Each pole of a drone's battery socket ends in a flat copper tab, 18 mm wide with a 6.6 mm hole, whose underside lies 25 mm above a 2 mm thick power board; a conductor must bridge that height, standing in a plated 10 mm hole in the board and bolted to the tab from above so that the board can be replaced. It carries 170 A in hover, 300 A lasting and 630 A for seconds. The opposite pole stands 26 mm away, centre to centre, a plug's housing begins 11.5 mm from the axis, the machine vibrates and works in damp air, and 2,000 are needed a year.

Current and contact area settle the section. I take a 14 mm copper bar, 25 mm high. Around its M6 thread 126 mm² are left, so 630 A make 5 A/mm². It leaves 12 mm of air to the other pole and 4.5 mm to the plug.

A 9.8 mm pin goes into the board's hole with 0.1 mm all round for solder. It is 3.5 mm long, so 1.5 mm stand out below for a fillet. The shoulder rests on the board and sets the height. The pin is the narrowest place, 75 mm²: 4 A/mm² at 300 A.

The top is faced flat, so that the tab lies copper on copper, and tapped 11 mm deep for a long hold in soft metal. Both ends are turned, and tin plating helps soldering and keeps the contact face from tarnishing.

CAD program (CadQuery, mm):

```python
"""Power post."""

import cadquery as cq

END_Z, ARM_STEP = 584, 34  # heights in the drone, from which the tab's height above the board is worked out below
REAR_Z = END_Z + ARM_STEP
STRUT_T = 5
WEB_HALF = 18
STRUT_TOP = REAR_Z + WEB_HALF + STRUT_T
POWER_Z = 615
POWER_T = 2
TAB_Z = (1, 3.5)
POLE_D = 14
POLE_PIN = (9.8, 3.5)
POLE_TAP = 11

POLE_H = STRUT_TOP + TAB_Z[0] - POWER_Z - POWER_T
POLE_PROFILE = [(POLE_PIN[0] / 2 - 0.5, -POLE_PIN[1]), (POLE_PIN[0] / 2, 0.5 - POLE_PIN[1]), (POLE_PIN[0] / 2, 0), (POLE_D / 2, 0)]


def make_power_post():
    """Soldered through the board; the socket's tab is bolted on its top, copper on copper."""
    tap = POLE_H - POLE_TAP
    return (
        cq.Workplane("XZ")
        .polyline([(0, -POLE_PIN[1]), *POLE_PROFILE, (POLE_D / 2, POLE_H), (3, POLE_H), (3, tap), (2.5, tap), (2.5, tap - 3), (0, tap - 4.5)])
        .close()
        .revolve(360, (0, 0, 0), (0, 1, 0))
    )


result = make_power_post()
```
